We need 200 moving blades a year for a hand-worked shear that cuts mild steel, 1.0 mm thick over 1010 mm and 1.5 mm over 300 mm, against a straight lower blade at a gap of 0.06 mm. The arm's pivot lies 65 mm above the lower edge, the cut runs from 295 to 1305 mm from it during an 18° swing, and the cutting angle should not fall below 9.5°, where 1.5 mm steel takes 0.5 × 1.5² × 320 MPa / tan 9.5° = 2.2 kN, with perhaps a fifth of that sideways. The arm has a step whose floor lies 15 mm behind the cutting plane, with seven M10 threads 20 mm below its shoulder, which is an arc of 4745 mm radius centred, with the arm open, 1020 mm behind and 4555 mm above the pivot. The first thread then lies 1242.2 mm in front of the pivot and 361.2 mm above it; toward the pivot the next five follow at steps of 2.3873° about the arc's centre, and the last 1.313° further on.

A straight edge on a line through the pivot would meet the lower blade at only atan(65 / 1305) = 2.9° at the end of the cut. The edge is therefore an arc of 4800 mm radius, concentric with the arm's shoulder, and cuts at 9.6° or more. The blade is O1 tool steel, milled, hardened to about 58 HRC and ground.

- The section is 15 × 55 mm. Its back rests on the shoulder, which takes the cutting force.
- The underside rises 12° from the edge, so the sheet pushes the blade toward the lower one. With tan 12° = 0.21 this about matches the side force before friction; a trial cut must show what remains.
- At 1200 mm long, it already crosses the lower edge 282 mm from the pivot when open, before the sheet begins.
- Seven countersinks put the screw heads 0.8 mm below the face, so they pass the lower blade.

The model, in FreeCAD:

```python
"""Upper blade. Origin: the pivot's axis in the plane of the edge; x points away from the lower blade, y from the blade toward the pivot, z up. The underside is bevelled up from the edge."""

import math
import FreeCAD as App
import Part
from FreeCAD import Vector

CLEARANCE = {6: 6.6, 8: 9, 10: 11, 12: 13.5, 16: 17.5}  # ISO 273 medium
BLADE_T = 15
EDGE_R, EDGE_CENTRE = 4800, (1020, 4555)  # the upper edge's arc, from the pivot, with the arm open
TIP_SLOPE = 29
UPPER_L, UPPER_H = 1200, 55
UPPER_RAKE = 12  # by this bevel the cut itself draws the upper blade toward the lower
UPPER_BEVEL = BLADE_T * math.tan(math.radians(UPPER_RAKE))
UPPER_HOLES = [55 + 200 * k for k in range(6)] + [UPPER_L - 35]  # along the edge from the tip
UPPER_HOLE_Z, UPPER_SINK = 35, 0.8
X = Vector(1, 0, 0)


def way(angle):
    """The direction in the plane of the cut that lies so far from +y toward +z."""
    return Vector(0, math.cos(math.radians(angle)), math.sin(math.radians(angle)))


def edge_slope(station):
    return TIP_SLOPE - math.degrees(station / EDGE_R)


def edge_point(station, rise=0):
    """From the pivot: the place so far along the upper edge from its tip, and so far above it."""
    return Vector(0, *EDGE_CENTRE) - way(90 - edge_slope(station)) * (EDGE_R - rise)


def countersunk(at, along, m, depth):
    """The seat of an ISO 10642 screw whose head's top lies at the place; its cone runs on for 2 above it."""
    hole = Part.makeCylinder(CLEARANCE[m] / 2, depth, at, along)
    sink = Part.makeCone(1.12 * m + 2, 0.5 * m, 0.62 * m + 2, at - along * 2, along)
    return hole.fuse(sink)


corners = [(0, 0), (BLADE_T, UPPER_BEVEL), (BLADE_T, UPPER_H), (0, UPPER_H)]
points = [edge_point(0, rise) + X * x for x, rise in corners]
profile = Part.Face(Part.makePolygon(points + points[:1]))
part = profile.revolve(Vector(0, *EDGE_CENTRE), X, math.degrees(UPPER_L / EDGE_R))
for station in UPPER_HOLES:
    part = part.cut(countersunk(edge_point(station, UPPER_HOLE_Z) + X * UPPER_SINK, X, 10, BLADE_T))

result = part
Part.show(result)
```
